- Keeps a sliding tube from turning inside an outer sleeve while a telescope is focused. The tube slides 17 mm.
- Datum: the common axis.
- Outer sleeve: 41 mm bore, with a 3 mm radial hole. A nut turns round the sleeve, so nothing may stand further out than 22.7 mm from the axis.
- Sliding tube: 40.91 mm across, hard-anodised aluminium, with a keyway 4 mm wide. The keyway's flat floor lies 19.36 mm from the axis.
- Side load: 1 N m of friction torque at 20 mm radius, so 50 N.
- The telescope should show no turning play that a user can feel, and nothing may work loose in greasy, cold conditions.
- One per telescope, 1,500 a year.

A plain pin could creep outward into the turning nut, so this one has a head. It is dropped into the hole from the bore, and the sliding tube then shuts it in. No press fit or glue is needed.

The head is 3.94 mm across in the 4 mm keyway, a play of 0.06 mm before the keyway's coat. It is 0.8 mm high and has about 0.25 mm of radial play between keyway floor and bore, so it never jams. With the 2.2 mm stem, the pin reaches at most 22.6 mm from the axis and stays clear of the nut.

The stem is 2.97 mm in the 3 mm hole, with a 0.25 mm chamfer to start it. In shear it sees 50/6.9 = 7 MPa.

The round head touches the keyway's side along a line about 0.75 mm high, so it beds in by a few microns. C360 brass takes that wear instead of the hard coat, and is quickly turned from rod.

The part in CadQuery (millimetres):

```python
"""Guide pin. The stem's outer end lies at z = 0, and z points inward, to the common axis."""

import cadquery as cq

EDGE = 0.25
FIT = 0.06
KEYWAY_W = 4
PIN_HOLE = 3
PIN_PLAY = 0.03
PIN_L = 3
PIN_HEAD = 0.8


pin = (
    cq.Workplane("XY")
    .circle((PIN_HOLE - PIN_PLAY) / 2)
    .extrude(PIN_L - PIN_HEAD)
    .faces("<Z")
    .chamfer(EDGE)
    .faces(">Z")
    .workplane()
    .circle((KEYWAY_W - FIT) / 2)
    .extrude(PIN_HEAD)
)

result = pin
```
